If the carriage of a gantry overruns, it must meet a firm end stop on top of each beam. This block holds the bought buffer there: 25 mm in diameter, 15 mm long, on an M6 stud 9 mm long. The carriage's edge is 19 mm thick and its middle runs 39.5 mm above the mounting face, so the buffer's axis lies at that height. The mounting face is a steel strip 30 mm wide, with 16 mm of steel in all to thread into. The strip is cut to the block's length, and the beam leaves 130 mm for both. A stalled drive can push on one block with 2.1 kN. We need 160 a year, for a dry hall.

The push acts 39.5 mm above the seat, so it tries to tip the block over its rear edge with 2,100 × 39.5 = 83 N m. A length of 72 mm gives the screws a lever. Two M8 screws stand 24 and 60 mm from the buffer's face, or 48 and 12 mm from the rear edge. The front one then takes about 1.6 kN, which is light for M8.

The block is milled from aluminium bar, 30 mm wide like the strip. At 58 mm it stands above the buffer's upper edge, which is at 52 mm. Counterbores 10 mm deep sink the screw heads. M8 × 60 screws then reach 12 mm into the steel. The M6 thread for the buffer is 11 mm deep and stops short of the front screw's hole.

The part in CadQuery (millimetres):

```python
"""Y stop."""

import cadquery as cq

PITCH = {4: 0.7, 5: 0.8, 6: 1, 8: 1.25, 10: 1.5, 12: 1, 16: 1.5}  # M12 and M16 are the fine threads of switches and sockets
CLEARANCE = {4: 4.5, 5: 5.5, 6: 6.6, 8: 9, 10: 11}
COUNTERBORE = {5: 10, 6: 11, 8: 14}
BLOCK_H = 30
DECK_T = 19
BUFFER_THREAD = 11
BLOCK_R = 2
Y_STOP_L = 72
STOP_W = 30
Y_STOP_H = 58
Y_STOP_SCREW = 8
Y_STOP_SINK = 10
Y_STOP_HOLES = (24, 60)

Y_BUFFER_HOLE = (0, 0, BLOCK_H + DECK_T / 2)


def tapped(origin, size, depth):
    """Tapped blind to a depth along +x, with the drill two pitches deeper."""
    plane = cq.Workplane("YZ", origin=origin)
    thread = plane.circle(size / 2).extrude(depth)
    drill = plane.circle((size - PITCH[size]) / 2).extrude(depth + 2 * PITCH[size])
    return thread.union(drill)


part = (
    cq.Workplane("XY")
    .box(Y_STOP_L, STOP_W, Y_STOP_H, centered=(False, True, False))
    .edges("|Z")
    .fillet(BLOCK_R)
)

part = (
    part.copyWorkplane(cq.Workplane("XY", origin=(0, 0, Y_STOP_H)))
    .pushPoints([(x, 0) for x in Y_STOP_HOLES])
    .cboreHole(CLEARANCE[Y_STOP_SCREW], COUNTERBORE[Y_STOP_SCREW], Y_STOP_SINK)
)

result = part.cut(tapped(Y_BUFFER_HOLE, 6, BUFFER_THREAD))
```
